Dust and splash water must stay out of the joint between a motor's die-cast rear housing and its cover. Both have the outline of a cross with four lobes, 176 mm over the flats, each flat 88 mm wide with flanks leaning 30 degrees; the housing's wall is 4 mm thick and the cover's 4.5 mm. Measured from the centre, four M6 screws at (28, 81), repeated every 90 degrees, draw the cover down at 4 N m with no hard stop, and the housing's face also has open screw wells of 10 mm at (39.4, 80) and cored pockets in the opposite corners of the lobes, in the top lobe from (-29, 72) outward. The rim of the cover's joint face has a pry slot in each flat, 10 mm wide and 2 mm deep, in the top lobe centred at x = -30; 3,000 seals are needed a year.

With no stop between the faces, the seal itself sets the gap, so it must be soft enough for four screws and still thick enough to even out painted castings. Nitrile rubber of 50 Shore A, 1 mm thick, does this: the screws squeeze it by a fifth, to 0.8 mm.

It is flat, so a steel-rule die cuts it in one stroke. The rim is set back 0.7 mm from the body's outline so that it does not show or bulge out, which leaves a band 3.3 mm wide along the walls. At the cover's pry slots, 1.3 mm of that width lies bare and 2 mm is still pressed. At the lobes' corners the band widens into lands that cover the screw wells and the cored pockets. Round each well, 2.3 mm of rubber remains on the outer side. The screw holes are 6.2 mm, close round the M6.

CAD program (FreeCAD, mm):

```python
"""Cover gasket. Lies under the cover, and closes the wells of the housing screws."""

import math
import FreeCAD as App
import Part
from FreeCAD import Vector

LOBE_H, LOBE_W, FLANK_ANGLE, LOBE_R, VALLEY_R = 88, 88, 30, 8, 3  # a cross of four lobes
GASKET_T = 1
GASKET_INSET = 0.7
WALL = 4
QUARTERS = (0, 90, 180, 270)
COVER_SCREW_AT = (28, 81)
HEAD_POCKET = (-29, 72)
COVER_BOSS_R = 7


def turned(point, angle):
    """The point turned about the axis."""
    c, s = math.cos(math.radians(angle)), math.sin(math.radians(angle))
    return (point[0] * c - point[1] * s, point[0] * s + point[1] * c)


def pinwheel(point, angles=QUARTERS):
    return [turned(point, a) for a in angles]


def slope(length, angle):
    return length * math.tan(math.radians(angle))


def rounded(corners):
    """The face of a polygon, given as (point, corner radius) in order."""
    points = [Vector(x, y, 0) for (x, y), _ in corners]
    arcs = []
    for i, (_, radius) in enumerate(corners):
        p = points[i]
        back = (points[i - 1] - p).normalize()
        ahead = (points[(i + 1) % len(points)] - p).normalize()
        half = back.getAngle(ahead) / 2
        reach = radius / math.tan(half)
        middle = p + (back + ahead).normalize() * (radius / math.sin(half) - radius)
        arcs.append((p + back * reach, middle, p + ahead * reach))
    edges = []
    for i, (start, middle, end) in enumerate(arcs):
        edges.append(Part.Arc(start, middle, end).toShape())
        edges.append(Part.LineSegment(end, arcs[(i + 1) % len(arcs)][0]).toShape())
    return Part.Face(Part.Wire(edges))


def lobe(grow=0):
    """Height, half width and valley of the body's section, offset outward by grow."""
    high, wide = LOBE_H + grow, LOBE_W / 2 + slope(grow, FLANK_ANGLE)
    valley = (wide + slope(high, FLANK_ANGLE)) / (1 + slope(1, FLANK_ANGLE))
    return high, wide, valley


def outline(grow=0):
    """The body's section, offset outward by grow."""
    high, wide, valley = lobe(grow)
    quarter = [
        ((high, -wide), LOBE_R + grow),
        ((high, wide), LOBE_R + grow),
        ((valley, valley), VALLEY_R - grow),
    ]
    return rounded([(turned(p, a), r) for a in QUARTERS for p, r in quarter])


def room(grow):
    """The inside of the wall, less the head pockets and the cover's bosses"""
    high, wide, valley = lobe(grow)
    boss_r = COVER_BOSS_R + 1.5
    boss_x, boss_y = COVER_SCREW_AT[0] - boss_r, COVER_SCREW_AT[1] - boss_r
    pocket_x, pocket_y = HEAD_POCKET[0] + WALL, HEAD_POCKET[1] - WALL
    quarter = [
        ((valley, valley), VALLEY_R - grow),
        ((wide + slope(high - boss_y, FLANK_ANGLE), boss_y), 2),
        ((boss_x, boss_y), boss_r - 0.5),
        ((boss_x, high), 2),
        ((pocket_x, high), 2),
        ((pocket_x, pocket_y), LOBE_R + WALL),
        ((-wide - slope(high - pocket_y, FLANK_ANGLE), pocket_y), 2),
    ]
    return rounded([(turned(p, a), r) for a in QUARTERS for p, r in quarter])


up = Vector(0, 0, GASKET_T)
gasket = outline(-GASKET_INSET).extrude(up)
gasket = gasket.cut(room(-WALL).extrude(up))
for x, y in pinwheel(COVER_SCREW_AT):
    gasket = gasket.cut(Part.makeCylinder(6.2 / 2, GASKET_T, Vector(x, y, 0)))

result = gasket
Part.show(result)
```
